- Holds the aerofoil shape of a drone's outer wing panel, 780 mm out from the panel's root, and passes lift into the spar.
- Datum: leading edge at the panel's root, x aft.
- Section here: NACA 4412, chord 259 mm, starting at x = 26, inside 1.1 mm skins that are glued on.
- Main spar: a 4 mm web at x = 92 with a 10 × 1.5 mm cap above and below. Its slot for the rib is open at the top, to half depth.
- Four foam webs, 6 mm thick, cross at x = 65, 127, 161 and 195. They are slotted the same way and come in from below.
- The aileron's spar closes the rear at x = 234.
- Lift on this rib: 37 N at 3.5 g.
- Two per aircraft, 300 a year; every gram counts.

At 37 N the rib is lightly loaded, so its job is mostly shape. I cut it by laser from 3 mm plywood, which glues well to spar and skins and needs no tooling.

The outline stays 1.28 mm inside the wing's surface: the skin plus a 0.18 mm glue line, with slightly more below. The rear is cut square to meet the aileron's spar.

All five slots open downward to half depth, to match the slots in spar and webs. The rib drops over the spar, and the webs then push up into it. The spar's slot is 4.2 mm wide for a close fit, and notches take the caps. The foam gets 6.6 mm, because it is less exact. Two windows between the three rear webs save weight and leave a rim of 5 mm along the upper skin and 4.75 mm along the lower.

The model, in FreeCAD:

```python
"""Panel outer rib."""

import math
import FreeCAD as App
import Part
from FreeCAD import Vector

SKIN = 1.1
WEB = 6
CRUSH = 0.2
GLUE = 0.18
PLAY = 0.1
LOOSE = 0.3
PLY = 3
SPAR = 4
EDGE = 1.3  # half the thickness of a trailing edge
ROOT_CHORD, TIP_CHORD, THICK, CAMBER = 347, 240, 0.12, 0.04  # NACA 4412
PANEL = 953
TIP_SWEEP = 32
TIP_BLOCK = 928
SPAR_X = 92
CAP_W = 10
CAP_T = 1.5
PANEL_RIBS = (PLY / 2, 70, 334, 600, 780)
PANEL_WEBS = dict(nose=(0.15, 1, None), front=(0.39, 1, None), middle=(0.52, 1, None), inner=(0.65, 1, 2), outer=(0.65, 3, None), rear=(0.78, 1, 2))  # share of the chord, from a rib to a rib or the tip
AILERON_CHORD = 48
HINGE_GAP = 0.5


def foil(chord, thick, camber=0, wall=0, last=1, count=20, bed=0):
    """Points round a NACA four-digit section, from the trailing edge along the underside; wall moves them inward,
    and bed lifts a wing's flat underside further, for a thicker bond line."""
    end = min(last, 1 - wall / chord)

    def point(u):
        s = end * (1 - math.cos(u * math.pi / 2))
        half = 5 * thick * chord * (0.2969 * s**0.5 - 0.126 * s - 0.3516 * s**2 + 0.2843 * s**3 - 0.1036 * s**4) + EDGE * s
        arch = camber * chord * (1 - ((s - 0.4) / (0.4 if s < 0.4 else 0.6)) ** 2)
        return Vector(s * chord, arch + math.copysign(half, u), 0)

    points = []
    for k in range(-count, count + 1):
        along = point(k / count + 1e-4) - point(k / count - 1e-4)
        along.normalize()
        inside = point(k / count) + Vector(along.y, -along.x, 0) * (wall + (bed * min(1, (2 * k / count) ** 2) if camber and k < 0 else 0))
        points.append((inside.x, inside.y))
    return points


def panel_foil(y, wall=0, **more):
    chord = ROOT_CHORD + (TIP_CHORD - ROOT_CHORD) * y / PANEL
    return [(x + TIP_SWEEP * y / PANEL, z) for x, z in foil(chord, THICK, CAMBER, wall, **more)]


ROOM, INSIDE = SKIN + GLUE, dict(last=0.96, bed=0.25)  # ribs and spars keep this far from the outside, and end short of the trailing edge


def heights(y, *xs, wall=0):
    """The lower and the upper surface, where they are closest among the places xs."""
    points = panel_foil(y, wall, count=100)

    def at(x, run):
        return next(a[1] + (b[1] - a[1]) * (x - a[0]) / (b[0] - a[0]) for a, b in zip(run, run[1:]) if b[0] >= x)

    return max(at(x, points[100::-1]) for x in xs), min(at(x, points[100:]) for x in xs)


def rib_face(y):
    points = [Vector(x, z, -PLY / 2) for x, z in panel_foil(y, ROOM, **INSIDE)]
    curve = Part.BSplineCurve()
    curve.interpolate(Points=points, Parameters=[float(i) for i in range(len(points))])
    return Part.Face(Part.Wire([curve.toShape(), Part.makeLine(points[-1], points[0])]))


def patch(x0, x1, y0, y1):
    """A rectangular block by its edges, deeper than the rib is thick."""
    return Part.makeBox(x1 - x0, y1 - y0, 2 * PLY, Vector(x0, y0, -PLY))


def outline(points, r):
    """A block with rounded corners, deeper than the rib is thick."""
    corners = [Vector(x, y, -PLY) for x, y in points]
    block = Part.Face(Part.makePolygon(corners + corners[:1])).extrude(Vector(0, 0, 2 * PLY))
    return block.makeFillet(r, [e for e in block.Edges if e.BoundBox.ZLength > PLY])


def cap_heights(y):
    """The outer faces of the main spar's caps."""
    return heights(y, SPAR_X - CAP_W / 2, SPAR_X + CAP_W / 2, wall=ROOM)


def spar_depth(y):
    """Bottom and top of the main spar's web, which tapers evenly."""
    start, end = PLY, TIP_BLOCK
    low, top = (a + (b - a) * (y - start) / (end - start) for a, b in zip(cap_heights(start), cap_heights(end)))
    return low + CAP_T, top - CAP_T


def spar_slot(y):
    """A rib's slot for the web, from below, and its notches for the caps."""
    low, top = spar_depth(y)
    web, cap = SPAR / 2 + PLAY, CAP_W / 2 + PLAY
    return [patch(SPAR_X - web, SPAR_X + web, -20, (low + top) / 2), patch(SPAR_X - cap, SPAR_X + cap, -20, low + PLAY), patch(SPAR_X - cap, SPAR_X + cap, top - PLAY, 50)]


def windows(y, *spans, rim=5):
    """Lightening windows in a rib."""
    found = []
    for x0, x1 in spans:
        (low0, top0), (low1, top1) = (heights(y, x, wall=ROOM + rim) for x in (x0, x1))
        found.append(outline(((x0, low0), (x1, low1), (x1, top1), (x0, top0)), 3))
    return found


def web_x(share, y):
    """Where a line at a share of the panel's chord crosses the station y."""
    return TIP_SWEEP * y / PANEL + share * (ROOT_CHORD + (TIP_CHORD - ROOT_CHORD) * y / PANEL)


def web_span(name):
    _, first, last = PANEL_WEBS[name]
    return PANEL_RIBS[first] + PLY / 2, PANEL_RIBS[last] - PLY / 2 if last else TIP_BLOCK


def web_depth(name, y):
    x = web_x(PANEL_WEBS[name][0], y)
    return heights(y, x - WEB / 2, x + WEB / 2, wall=SKIN - CRUSH)


def web_slots(y):
    """A rib's slots for the webs that cross it, from below."""
    crossing = [(name, web_x(share, y)) for name, (share, _, _) in PANEL_WEBS.items() if web_span(name)[0] < y < web_span(name)[1]]
    return [patch(x - WEB / 2 - LOOSE, x + WEB / 2 + LOOSE, -20, sum(web_depth(name, y)) / 2) for name, x in crossing]


def web_windows(y, *shares):
    return windows(y, *((web_x(a, y) + WEB + 1, web_x(b, y) - WEB - 1) for a, b in zip(shares, shares[1:])))


WEB_SHARES = [PANEL_WEBS[name][0] for name in ("front", "middle", "inner")]


def make_panel_outer_rib():
    y = PANEL_RIBS[4]
    outer = y + PLY / 2
    aft = panel_foil(outer)[0][0] - AILERON_CHORD - HINGE_GAP - PLY - 0.05
    rib = rib_face(outer).extrude(Vector(0, 0, PLY)).common(patch(-1, aft, -20, 50))
    for opening in [*web_windows(y, *WEB_SHARES), *spar_slot(y), *web_slots(y)]:
        rib = rib.cut(opening)
    return rib


result = make_panel_outer_rib()
Part.show(result)
```
